Hoses and cables pass along the axis of a robot's turning forearm, through a gear room full of grease. I need the lining that separates the two, turning with the forearm. Quantity: 250 a year, one in each arm.

Start from the rear face of the aluminium gear hub and count backward. The hub has a 60 mm bore, 20 mm deep, which ends at a shoulder with a 57 mm hole. A standing lip seal for a 60 mm shaft sits between 69.5 and 77.5 mm, in a lid that ends there. Behind the lid the lines come in loosely and need a rounded plastic bush, which is pushed into a 57 mm bore.

Apart from that bush, the passage must stay 57 mm wide throughout. The forearm turns 200° each way at up to 420°/s. Nothing else loads the part but the seal's drag and the lines rubbing inside.

Between a 57 mm passage and a 60 mm seal only 1.5 mm of wall is left. Steel suits that: C45 stays stiff at this thickness and can be hardened under the lip, where the surface slides at up to π × 0.06 × 70 / 60 = 0.22 m/s.

The tube is 102 mm long. Its front 20 mm is 60.08 mm across and is pressed into the hub up to the shoulder, which continues the bore without a step for the lines to catch on. With only seal drag to resist, it needs no screws or key. The remaining length is 60 mm across.

The rear end stands 4.5 mm behind the lid, so the bush and the lines stay clear of the standing seal.

It is turned from tube, hardened at the track and ground outside, then blackened.

The part in FreeCAD (millimetres):

```python
"""J4 guide tube. z runs forward along the forearm's axis; the gear hub's rear face, from which the brief counts backward, lies at z = 236."""

import FreeCAD as App
import Part
from FreeCAD import Vector

TIGHT = 0.08  # on a tube or a spring pin that is pressed in
LEAD_IN = 0.5

PASSAGE_D = 57
J1_SEAL = (60, 80, 8)
J4_HUB_X = (236, 240, 250)  # spigot's end, ring gear's seat, flange's back
J4_TUBE_X = (154, 256)


def turned(profile):
    """A revolve of a profile (diameter, z) about the z axis."""
    points = [Vector(d / 2, 0, z) for d, z in profile]
    face = Part.Face(Part.makePolygon(points + points[:1]))
    return face.revolve(Vector(0, 0, 0), Vector(0, 0, 1), 360)


rear, front = J4_TUBE_X
seal_d = J1_SEAL[0]
hub_d = seal_d + TIGHT

J4_TUBE = (
    (PASSAGE_D, rear + LEAD_IN),
    (PASSAGE_D, front - LEAD_IN),
    (PASSAGE_D + 2 * LEAD_IN, front),
    (hub_d - 2 * LEAD_IN, front),
    (hub_d, front - LEAD_IN),
    (hub_d, J4_HUB_X[0]),
    (seal_d, J4_HUB_X[0] - 1),  # a step of a few tenths is a short cone
    (seal_d, rear + LEAD_IN),
    (seal_d - 2 * LEAD_IN, rear),
    (PASSAGE_D + 2 * LEAD_IN, rear),
)

result = turned(J4_TUBE)
Part.show(result)
```
